This is the only button on a household robot: a finger presses it, and it works a tactile switch on a circuit board below, with 0.3 mm of travel. Measured up from the board, the switch's round stem is 3.5 mm across and ends at 7.0 mm; the deck lies from 7.6 to 10.1 with a round-ended opening of 42.6 × 13.6 mm at its top, widening to 43.7 × 14.7 below, and a loose panel above has a slightly larger opening and a top face at 12.9. The button goes onto the stem before the deck is lowered over it, must never be held down by the deck, must not come out through the opening, and is needed 120,000 times a year.

The deck traps the button, so it needs a collar below the opening and a body that passes through it. The body is 42 × 13 mm at its foot and ends 0.3 mm proud of the panel, with a 1 mm rounded edge for the finger. The collar is 45.2 × 16.2 mm, wider than the opening's lower side. Its top stands at 7.1 mm, which leaves 0.5 mm under the deck, so stacked tolerances do not press the switch.

Polycarbonate, injection moulded, suits a part that is touched daily and has springing fingers. The gate sits on the hidden collar. The inside is hollowed to walls of about 1.7 mm.

A central socket grips the stem with 0.06 mm of interference. Crossed slits split it into four fingers about 6 mm long, which bend instead of carrying hoop stress. A narrower bore above forms the shoulder that pushes on the stem.

The model, in CadQuery:

```python
"""Button. Heights are from the floor that the robot stands on; the board's upper face is at 66.6."""

import cadquery as cq

DRAFT = 1.0
RIB_DRAFT = 0.6
CEILING = 74.2
TOP = 78.8
DISC_RISE = 0.7
BUTTON_L = 42.0
BUTTON_W = 13.0
BUTTON_LIFT = 0.5  # free play under the deck, so that no stack of tolerances presses the switch
BUTTON_STEM_D, BUTTON_STEM_H = 3.5, 7.0  # of a 6 x 6 x 7 tactile switch; the button is pressed on it
BOARD_Z = 65.0
BOARD_T = 1.6


def button_plan(z, grow=0):
    return cq.Workplane("XY", origin=(0, 0, z)).slot2D(BUTTON_L + 2 * grow, BUTTON_W + 2 * grow)


flange = CEILING - BUTTON_LIFT - 1.4
part = (
    button_plan(flange + 0.5)
    .extrude(TOP + DISC_RISE + 0.3 - (flange + 0.5), taper=DRAFT)
    .faces(">Z")
    .edges()
    .fillet(1.0)
)
part = part.union(button_plan(flange, 1.6).extrude(CEILING - BUTTON_LIFT - flange, taper=DRAFT))
part = part.cut(button_plan(flange, -1.7).extrude(TOP - 0.8 - flange, taper=DRAFT))

stem = BOARD_Z + BOARD_T + BUTTON_STEM_H  # a socket on the switch's stem
foot = cq.Workplane("XY", origin=(0, 0, stem - 2.8))
part = part.union(
    foot.circle((BUTTON_STEM_D + 2.2) / 2).extrude(TOP - 0.5 - (stem - 2.8), taper=-RIB_DRAFT)
)
grip = BUTTON_STEM_D / 2 - 0.03
socket = (
    cq.Workplane("YZ")
    .polyline(
        [
            (0, stem - 2.8),
            (grip + 0.3, stem - 2.8),
            (grip, stem - 2.4),
            (grip, stem),
            (1.25, stem),
            (1.2, TOP - 0.8),
            (0, TOP - 0.8),
        ]
    )
    .close()
    .revolve(360, (0, 0, 0), (0, 1, 0))
)
part = part.cut(socket)
for slit in ((7, 1.2), (1.2, 7)):  # its four fingers spring, so that the plastic bears no hoop stress
    part = part.cut(foot.rect(*slit).extrude(TOP - 1.6 - (stem - 2.8), taper=DRAFT))

result = part
```
